This arm swings on a belt tensioner's pivot and carries its pulley and one end of a spring strut. Heights run from the back bush's seat toward the engine, which is in front.

- Pivot: two bushes, 18 mm outside, flanges 24 × 1 mm, seated at heights 0 and 51.5. A fixed 27 mm flange covers the front one from height 52.65 to the engine's face at 55.65, and a fixed 27 mm washer covers the back one from −1.15 to −3.65. An O-ring, 24 × 1.5 mm, lies round each bush's flange.
- Pulley: 98 mm from the pivot, 70 mm across, heights 12 to 38. Its bearing, 17 mm bore and 12 mm wide, starts at height 19. An M10 bolt reaches down to 7.
- Strut: 86 mm from the pivot, 48° round. Its pin has a 20 mm collar between heights 11.5 and 14, and an M8 bolt reaching −3. The strut's 35 mm body starts 14.9 mm from the pin's axis.

Peaks: 1,750 N from the belt at height 25, 2,150 N from the strut at 23. Tilt at most 1°. A half-inch square bar turns it. Keep it light; 100,000 a year.

Three seats at different heights, low mass and 100,000 a year point to one pressure die casting in aluminium A380, with only the seats, threads and square hole cut.

The pivot boss is 55 mm long, so both bushes sit in one bore with the loads between them. A ring-shaped core 46 mm deep, crossed by four ribs, keeps its walls even. The plate is 9.5 mm thick, pocketed to 6.5 mm from the back, which stays clear of the pulley by 2.5 mm. An 8 mm rim behind it joins the three bosses against tilt.

The bearing's spigot is 16.99 mm across and 11.5 mm high, 0.5 mm short of the bearing, so that the bolt clamps the ring. At its root the peak gives 1,750 × 6 / 425 = 25 MPa. The M10 thread is 18.5 mm long.

The corner round the strut pin has a 12 mm radius, so it ends short of the strut's body. The square hole is 12.9 mm with 6.5 mm of solid metal round it. A lug stands beside the pivot.

CAD program (CadQuery, mm):

```python
"""Arm."""

import cadquery as cq
from math import acos, atan2, cos, degrees, radians, sin, tan


def polar(radius, angle):
    return cq.Vector(radius * cos(radians(angle)), radius * sin(radians(angle)), 0)


PULLEY_AT, JOINT_AT, SQUARE_AT = polar(98, -63), polar(86, -15), polar(55.5, -35)
CORNERS = [((0, 0), 24.5), (PULLEY_AT, 17.5), (JOINT_AT, 12)]
PLATE, DRAFT, CORE_DRAFT, EDGE_R, BEVEL = 9.5, 1.5, 4, 2, 21
BOSS_H, BOSS_D, BOSS_FOOT_D, BLEND_R = 55, 37, 46.5, 11
BUTTRESS, BUTTRESS_H = [((-7, -8), 11), ((-3, -37.5), 6.5)], 47
GUSSET_TOE, GUSSET_WAY, GUSSET_SLOPE = cq.Vector(42.5, 0.5, PLATE), 161, 43
GUSSET_L, GUSSET_SECTION = 44, (10, 20, 83)  # foot, height and flank angle
LUG_WAY, LUG_H, LUG_FOOT, LUG_TOP = 168, 36, (41, 12), (33, 8)  # reach and width
SQUARE, SQUARE_R, SQUARE_TURN = 12.9, 0.8, 32  # for a 1/2 inch square drive, ISO 1174
PAD_H, PAD_D, PAD_FOOT_D = 14, 18, 39
POCKETS = [[(8, -26), (9, -45), (27, -76.5), (39.5, -68.5), (39, -34), (20, -18)],
           [(26, -11), (46, -24), (63, -20), (64.5, -10.5), (25.5, 8)],
           [(49.5, -68.5), (60, -75.5), (76, -42), (65.5, -31), (50, -35)]]
BLADES = [([((-4.8, -18.5), 5.4), ((-3, -28), 3.4)], 42),
          ([((-3.5, -24), 2.4), ((-3, -28), 2.4), ((0.5, -35.5), 2.4), ((0.5, -21), 2.4)], 13),
          ([((27.5, 5.5), 2.4), ((30, 4.5), 2.4)], 12),
          ([((74, -13.5), 2.4), ((72, -24), 2.4), ((78.5, -32.5), 2.4), (JOINT_AT, 9.8)], 5),
          ([(polar(27.5, LUG_WAY), 3), (polar(31, LUG_WAY), 3)], 26)]  # plan and depth
DECK, SQUARE_WALL, BLADE_DRAFT = 6.5, 6.5, 2.2
HUB_CORE_H, HUB_RIBS = 46, (-15, 70, 130, 205)
HUB_CORE = [(13.6, 0), (21.4, 0), (16.6, HUB_CORE_H, 0.8), (14.7, HUB_CORE_H, 0.8)]
RIM_H, RIM_ROOT, RIM_OUTSIDE, RIM_INSIDE = 8, 5.5, (24.2, 15.8, 7), (21.3, 11.2, 2.2)  # stiffens the back; radii at the three corners
PAD_BOSS_D, RELIEF_H = 15, 12
PEDESTAL_CORE = [(0, 0), (12, 0), (11.5, 5, 1.5), (7, 5, 1.5), (6.4, RELIEF_H, 0.8), (0, RELIEF_H)]
PEDESTAL_D, SPIGOT_D, SPIGOT_H = 23, 16.99, 11.5  # the spigot is 17 g6, as the 6203 turns its outer ring
PIVOT_BUSH = (16, 18, 17)
BUSH_LEAD = 1.5
RECESS_D = 27.8
RECESS_H = 3.5
WHEEL_Z = 25
BEARING_W = 12
SEAT_Z = WHEEL_Z - BEARING_W / 2
M8, M10 = (8, 1.25, 13, 18, 8.1), (10, 1.5, 15, 22.3, 9.2)
COLLAR_D, COLLAR_T = 20, 2.5  # the strut pin's collar, let into the arm
CHAMFER = 0.4


def hull(circles):
    """The outline round circles that are listed anticlockwise."""
    circles = [(cq.Vector(centre), r) for centre, r in circles]
    pairs = list(zip(circles, circles[1:] + circles[:1]))
    outward = []
    for (a, ra), (b, rb) in pairs:
        along = b - a
        outward.append(polar(1, degrees(atan2(along.y, along.x) - acos((ra - rb) / along.Length))))
    start = circles[0][0] + outward[0] * circles[0][1]
    outline = cq.Workplane().moveTo(start.x, start.y)
    for (_, (b, rb)), way, next_way in zip(pairs, outward, outward[1:] + outward[:1]):
        end = b + way * rb
        outline = outline.lineTo(end.x, end.y).tangentArcPoint(b + next_way * rb, relative=False)
    return outline.close()


def turned(*profile):
    """A solid of revolution about Z through (radius, z) or (radius, z, corner radius)."""
    points = [p[:2] for p in profile]
    section = cq.Sketch().polygon(points + points[:1])
    for r, z, corner in (p for p in profile if len(p) == 3):
        section = section.reset().vertices(cq.NearestToPointSelector((r, z, 0))).fillet(corner)
    return cq.Workplane("XZ").placeSketch(section.reset()).revolve(360, (0, 0, 0), (0, 1, 0))


def square(side, corner):
    """The outline of a rounded square round the square drive."""
    section = cq.Sketch().rect(side, side).vertices().fillet(corner).reset()
    return cq.Workplane(origin=SQUARE_AT.toTuple()).transformed(rotate=(0, 0, SQUARE_TURN)).placeSketch(section)


def joint_edges(body, *parts, above=0.0):
    """The edges, above a height, that a body has and its parts had not."""
    old = cq.Compound.makeCompound([edge for part in parts for edge in part.edges().vals()])

    def is_new(edge):
        return edge.positionAt(0.5).z > above and any(
            cq.Vertex.makeVertex(*p.toTuple()).distance(old) > 0.001 for p in edge.positions([0.3, 0.6]))

    return body.edges().filter(is_new)


def arm_cores():
    """The hollows in the back that keep the arm's walls even."""
    cores = cq.Workplane()
    pockets = [([(corner, 3) for corner in corners], PLATE - DECK, CORE_DRAFT) for corners in POCKETS]
    for plan, depth, draft in pockets + [(*blade, BLADE_DRAFT) for blade in BLADES]:
        cores = cores.union(hull(plan).extrude(depth, taper=draft).faces(">Z").edges().fillet(1))
    cores = cores.cut(square(SQUARE + 2 * SQUARE_WALL, 4).extrude(PLATE, taper=-CORE_DRAFT))
    cores = cores.union(turned(*PEDESTAL_CORE).translate(PULLEY_AT))
    ring = turned(*HUB_CORE)
    for way in HUB_RIBS:
        rib = (
            cq.Workplane("YZ")
            .polyline([(-1, 0), (1, 0), (2, HUB_CORE_H), (-2, HUB_CORE_H)])
            .close()
            .extrude(BOSS_FOOT_D / 2)
        )
        ring = ring.cut(rib.rotate((0, 0, 0), (0, 0, 1), way))
    ring = ring.edges().filter(lambda e: e.BoundingBox().zlen > HUB_CORE_H / 2 and e.geomType() != "LINE").fillet(0.7)
    return cores.union(ring)


# Pivot boss and the buttress toward the pulley, blended into the plate
boss = turned((0, 0), (BOSS_FOOT_D / 2, 0), (BOSS_D / 2, BOSS_H), (0, BOSS_H))
buttress = hull(BUTTRESS).extrude(BUTTRESS_H, taper=4)
arm = joint_edges(boss.union(buttress), boss, buttress).edges(">X").fillet(BLEND_R + 1)
arm = arm.union(cq.Workplane().box(250, 250, PLATE, centered=(True, True, False)))
arm = arm.edges(
    cq.selectors.BoxSelector((-100, -100, PLATE - 1), (100, 100, PLATE + 1), boundingbox=True)
).fillet(BLEND_R)

# Gusset toward the strut
uphill = polar(1, GUSSET_WAY) + cq.Vector(0, 0, tan(radians(GUSSET_SLOPE)))
section = (
    cq.Sketch()
    .push([(0, -GUSSET_SECTION[1] / 2)])
    .trapezoid(*GUSSET_SECTION)
    .reset()
    .vertices(">Y")
    .fillet(2.2)
    .reset()
)
gusset = (
    cq.Workplane(cq.Plane(GUSSET_TOE - uphill, xDir=polar(1, GUSSET_WAY + 90), normal=uphill))
    .placeSketch(section)
    .extrude(GUSSET_L)
)
arm = joint_edges(arm.union(gusset), arm, gusset, above=PLATE - 1).fillet(3)

# Strut pad, then the outline
pad = turned((0, PLATE), (PAD_FOOT_D / 2, PLATE), (PAD_FOOT_D / 2 - 3, PAD_H - 1.2, 4), (PAD_D / 2, PAD_H), (0, PAD_H))
arm = arm.union(pad.translate(JOINT_AT))
outline = hull(CORNERS).extrude(BOSS_H, taper=DRAFT)
arm = joint_edges(arm.intersect(outline), arm, outline, above=PLATE - 1).fillet(EDGE_R)

# Bevel on the edge between the pulley and the strut pin, which the strut lies over until it is fitted
edge = min(hull(CORNERS).edges("%LINE").vals(), key=lambda e: e.Length())
bevel = (
    cq.Workplane(cq.Plane(edge.Center() + cq.Vector(0, 0, 2), xDir=edge.tangentAt(0), normal=(0, 0, 1)))
    .transformed(rotate=(-BEVEL, 0, 0))
    .center(0, -10)
    .box(100, 10, 20, centered=(True, False, False))
)
arm = joint_edges(arm.cut(bevel), arm, bevel, above=PLATE - 1).fillet(EDGE_R)
collar_wall = turned((0, 0), (COLLAR_D / 2 + 1.8, 0), (COLLAR_D / 2 + 1.4, PAD_H - 0.6), (0, PAD_H - 0.6))
arm = arm.union(collar_wall.translate(JOINT_AT))  # keeps a wall round the strut pin's collar

# Lug beside the pivot
lug_foot, lug_top = (
    cq.Sketch().push([(reach / 2, 0)]).rect(reach, width).reset().vertices().fillet(3).reset()
    for reach, width in (LUG_FOOT, LUG_TOP)
)
lug = (
    cq.Workplane()
    .placeSketch(lug_foot, lug_top.moved(cq.Location(cq.Vector(0, 0, LUG_H))))
    .loft()
    .faces(">Z")
    .edges()
    .fillet(1)
    .rotate((0, 0, 0), (0, 0, 1), LUG_WAY)
)
arm = joint_edges(arm.union(lug), arm, lug, above=0.1).fillet(1.5)

# Pedestal and spigot for the bearing
pedestal_at = PULLEY_AT + cq.Vector(0, 0, PLATE)
pedestal = turned((0, 0), (PEDESTAL_D / 2 + 0.6, 0), (PEDESTAL_D / 2, SEAT_Z - PLATE), (0, SEAT_Z - PLATE))
arm = (
    arm.union(pedestal.translate(pedestal_at))
    .edges(cq.NearestToPointSelector(pedestal_at.toTuple()))
    .fillet(3)
)
spigot = (
    cq.Workplane(origin=pedestal_at.toTuple())
    .circle(SPIGOT_D / 2)
    .extrude(SEAT_Z + SPIGOT_H - PLATE)
    .faces(">Z")
    .edges()
    .chamfer(CHAMFER)
)
arm = arm.union(spigot)
arm = arm.cut(cq.Workplane(origin=PULLEY_AT.toTuple()).circle(M10[0] / 2).extrude(BOSS_H))

# Hollows in the back, and a rim that joins the three bosses
arm = arm.cut(arm_cores())
outside, inside = (
    hull([(corner, r) for (corner, _), r in zip(CORNERS, radii)]).extrude(RIM_ROOT + RIM_H, taper=draft)
    for radii, draft in ((RIM_OUTSIDE, DRAFT), (RIM_INSIDE, -DRAFT))
)
rim = outside.cut(inside).mirror("XY").translate((0, 0, RIM_ROOT))
pad_boss = turned((0, -RIM_H), (PAD_BOSS_D / 2 - 0.4, -RIM_H), (PAD_BOSS_D / 2, RIM_ROOT), (0, RIM_ROOT))
arm = arm.union(rim.union(pad_boss.translate(JOINT_AT)))
arm = (
    arm.copyWorkplane(cq.Workplane(origin=(0, 0, PAD_H)))
    .pushPoints([(JOINT_AT.x, JOINT_AT.y)])
    .cboreHole(M8[0], COLLAR_D, COLLAR_T, PAD_H + RIM_H)
)

# Pivot bore, chamfered at each end for the bush's flange, and the recess for the front seal
bore, floor = PIVOT_BUSH[1] / 2, BOSS_H - RECESS_H
arm = arm.cut(turned((0, 0), (bore + BUSH_LEAD, 0), (bore, BUSH_LEAD), (bore, floor - BUSH_LEAD), (bore + BUSH_LEAD, floor),
                     (RECESS_D / 2, floor), (RECESS_D / 2, BOSS_H), (0, BOSS_H)))
arm = arm.cut(square(SQUARE, SQUARE_R).extrude(PLATE))

result = arm
```
